Behind the cabin of a one-seat aircraft, the upper half of the tail needs a skin. It starts at a butt joint over a bulkhead, 2,600 mm from the nose, and ends against a tail cone at 3,985 mm, whose 20 mm spigot reaches inside it. The outer form is half an ellipse above the waist: about 421 mm half width and 370 mm height at the front, 260 and 232 at station 3,300, and about 75 and 67 at the rear.

A second bulkhead supports it at station 2,960, and a removable lower shell closes against it at the waist, screwed to six aluminium tabs that are bonded inside this skin, three a side. Air passes at up to 320 km/h, and the craft stands out in light rain. Twelve are needed a year.

Nothing has to open in this skin, because the lower shell gives the access. I keep it a plain, unbroken half shell, which also keeps the rain out from above.

It is ABS with a 3 mm wall, thermoformed from 6 mm sheet over one former and routed along its edges. A laminate would be lighter, but twelve a year do not justify its mould and hours. The sections are widest at the waist and shrink toward the tail, so the sheet comes off the former without undercuts.

The front edge stops 0.09 mm short of the joint line over the bulkhead, and the waist edge does the same, so each butt joint shows as a line of 0.18 mm. At the rear the gap to the tail cone is 0.1 mm. The wall is drawn constant, but the sheet thins as it stretches. The former takes up 0.72 m² of flat sheet and has 1.34 m² to cover, with the end faces that are routed off, so 3 mm sheet would end near 1.6 mm and 5 mm sheet near 2.7 mm; 6 mm sheet leaves about 3.2 mm on average. The draw is uneven, so the first shell's wall must be measured before more are formed. The spigot and bulkheads are made to its inside face, which the former sets.

The part in FreeCAD (millimetres):

```python
"""Upper aft shell."""

import FreeCAD as App
import Part
from FreeCAD import Vector
from math import asin, hypot, pi, sqrt

LENGTH = 4200
BOND, BUTT = 0.1, 0.18  # bond lines under the shells and between their edges
HULL = [(0, 0, 0, 0), (60, 82, 68, 52), (200, 158, 143, 98), (400, 230, 208, 142), (800, 338, 297, 204),
        (1300, 420, 370, 250), (1900, 455, 403, 275), (2400, 441, 388, 263), (2900, 368, 322, 213),
        (3300, 260, 232, 153), (3750, 136, 120, 85), (LENGTH, 22, 20, 18)]
SKIN = 3
TAIL_SEAM = 3985
DECK_SEAM = 2600


def hull_curves():
    """Natural cubic splines through the hull's rows, over the root of the station, which rounds the nose."""
    knots = [sqrt(row[0]) for row in HULL]
    step = [b - a for a, b in zip(knots, knots[1:])]
    curves = []
    for column in (1, 2, 3):
        value, bend = [row[column] for row in HULL], [0.0] * len(HULL)
        for _ in range(40):
            for i in range(1, len(HULL) - 1):
                turn = (value[i + 1] - value[i]) / step[i] - (value[i] - value[i - 1]) / step[i - 1]
                bend[i] = (6 * turn - step[i - 1] * bend[i - 1] - step[i] * bend[i + 1]) / (2 * (step[i - 1] + step[i]))
        curves.append((value, bend))
    return knots, curves


def girth(y, wall=0.0):
    """Half width, height and depth of the hull at a station, that far inside its skin."""
    if wall:
        return [v - wall * hypot(1, (q - p) / 0.2) for v, p, q in zip(girth(y), girth(y - 0.1), girth(y + 0.1))]
    knots, curves = hull_curves()
    i = min(sum(k <= sqrt(y) for k in knots), len(knots) - 1) - 1
    step = knots[i + 1] - knots[i]
    t = (sqrt(y) - knots[i]) / step
    return [(1 - t) * v[i] + t * v[i + 1] + step**2 / 6 * (((1 - t) ** 3 - 1 + t) * m[i] + (t**3 - t) * m[i + 1]) for v, m in curves]


def stations(y0, y1):
    count = max(6, round((sqrt(y1) - sqrt(y0)) / 1.6))
    return [(sqrt(y0) + (sqrt(y1) - sqrt(y0)) * k / count) ** 2 for k in range(count + 1)]


def arch(y, half, high, start=0.0):
    """Half an ellipse across the hull, above the waist or (high < 0) below it, from that far off the waist."""
    lost = asin(start / abs(high))
    ellipse = Part.Ellipse(Vector(half, y, 0), Vector(0, y, high), Vector(0, y, 0))
    return ellipse.toShape(lost, pi - lost)


def half_shell(y0, y1, side, wall=SKIN, start=BUTT / 2):
    """The skin between two stations, above (side 1) or below (side -1) the waist."""
    sections = []
    for y in stations(y0, y1):
        outer, inner = (arch(y, g[0], side * g[1 if side > 0 else 2], start) for g in (girth(y), girth(y, wall)))
        o0, o1 = (outer.valueAt(p) for p in outer.ParameterRange)
        i0, i1 = (inner.valueAt(p) for p in inner.ParameterRange)
        sections.append(Part.Wire([outer, Part.makeLine(o1, i1), inner, Part.makeLine(i0, o0)]))
    return Part.makeLoft(sections, True, False, False, 8)


shell = half_shell(DECK_SEAM + BUTT / 2, TAIL_SEAM - BOND, 1)

result = shell
Part.show(result)
```
